- The moving rear part of a drone's starboard fin, swinging 25° each way.
- Datum: the hinge axis, measured downward from the rudder's top end.
- Fin: leaves a round hollow of 14.6 mm diameter about the axis, from −1 to 293 mm. The fin's trailing edge is 47 mm behind the axis.
- Hinges: fixed steel pins of 3 mm diameter reach 12 mm into the top end and 14 mm into the bottom end.
- Drive: a pushrod on the fin's inner side. Its ball link is screwed, M3, to a face at 266 mm, 27 mm from the axis.
- Loads: about 0.13 N m from the air at 30 m/s; 41 N in the rod if the servo stalls.
- Low mass, because it hangs at the end of a long tail.
- Sun and rain.
- 120 a year.

The rudder is a long wedge that should weigh little, yet it needs solid ends for pins and a strong horn. Sintered PA12 allows a hollow body with all of these in one piece.

The nose radius grows from 5.8 mm at the top to 6.6 mm at the bottom, so it turns inside the 14.6 mm hollow with at least 0.7 mm to spare. The skin is 0.9 mm thick, with cross ribs at mid-length and at the horn.

At each end the nose is solid for 18 mm, with a 3.3 mm bore 15 mm deep, which takes the longer pin.

The horn is 4.5 mm thick and widens toward the body, which it meets from 1.5 to 24 mm behind the axis, since the rod can push with 41 N. Its 4 mm hole takes a threaded insert. A 5 mm hole in each end lets the loose powder out.

CAD program (FreeCAD, mm):

```python
"""Starboard rudder. Its hinge axis is x: the top end is at x = 0 and the bottom end at x = -292. y points aft, and -z to the fin's inner side."""

import math
import FreeCAD as App
import Part
from FreeCAD import Vector

RUDDER = (292, 6.6, 5.8, 47, 0)
RUDDER_HORN = 28
RUDDER_PIN = (3, 40)
FLAP_WALL = 0.9
HORN_R = 27
EDGE = 0.7                        # half the thickness of a trailing edge


def flap(x0, x1, size, inset=0):
    """A stretch of a control surface along its hinge: a round nose and a wedge."""
    length, r0, r1, chord, drop = size
    wires = []
    for x in (x0, x1):
        r = r0 + (r1 - r0) * x / length
        tail = chord * (1 - inset / (r - EDGE))
        lean, low, r = math.asin((r - EDGE) / chord), drop * tail / chord, r - inset
        upper, lower = (Vector(x, r * math.sin(lean + s * drop / chord), s * r * math.cos(lean + s * drop / chord)) for s in (1, -1))
        corners = [lower, Vector(x, tail, -low - EDGE), Vector(x, tail, -low + EDGE), upper]
        edges = [Part.Arc(upper, Vector(x, -r, 0), lower).toShape()]
        edges += [Part.LineSegment(p, q).toShape() for p, q in zip(corners, corners[1:])]
        wires.append(Part.Wire(edges))
    return Part.makeLoft(wires, True, True)


def block(x0, x1, y0, y1, z0, z1):
    return Part.makeBox(x1 - x0, y1 - y0, z1 - z0, Vector(x0, y0, z0))


def pin(d, x0, x1, y=0, z=0):
    """A cylinder along x."""
    return Part.makeCylinder(d / 2, x1 - x0, Vector(x0, y, z), Vector(1, 0, 0))


def control_surface(x0, x1, size, bore, horn, bore_depth):
    """A hollow control surface about its hinge; powder leaves by a hole in each end."""
    r = size[1]
    end = bore_depth + 3
    ribs = [block(x - 1, x + 1, -20, 14, -20, 20) for x in ((x0 + x1) / 2, horn)]
    ends = [block(x0, x0 + end, -20, r, -20, 20), block(x1 - end, x1, -20, r, -20, 20)]
    hollow = flap(x0 + 2, x1 - 2, size, FLAP_WALL).cut(ends + ribs)
    surface = flap(x0, x1, size).cut(hollow)

    h0, h1 = horn - 2.5, horn + 2
    points = [(1.5, 1 - r), (-3.8, -HORN_R + 1), (3.3, -HORN_R - 2), (24, -0.45 * r - size[4] / 2)]
    outline = Part.makePolygon([Vector(h0, y, z) for y, z in points + points[:1]])
    arm = Part.Face(outline).extrude(Vector(h1 - h0, 0, 0))
    arm = arm.fuse(pin(2 * 4.2, h0, h1, 0, -HORN_R)).removeSplitter()
    arm = arm.cut(pin(2 * 2, h0 - 1, h1 + 1, 0, -HORN_R))
    surface = surface.fuse(arm)

    bores = [pin(bore, x0 - 1, x0 + bore_depth), pin(bore, x1 - bore_depth, x1 + 1)]
    powder_holes = [pin(5, x - 3, x + 3, r + 4, -size[4] / 5) for x in (x0, x1)]
    return surface.cut(bores + powder_holes)


def make_port_rudder():
    return control_surface(0, RUDDER[0], (RUDDER[0], RUDDER[2], RUDDER[1], *RUDDER[3:]), RUDDER_PIN[0] + 0.3, RUDDER[0] - RUDDER_HORN, 15)


result = make_port_rudder().mirror(Vector(0, 0, 0), Vector(1, 0, 0))
Part.show(result)
```
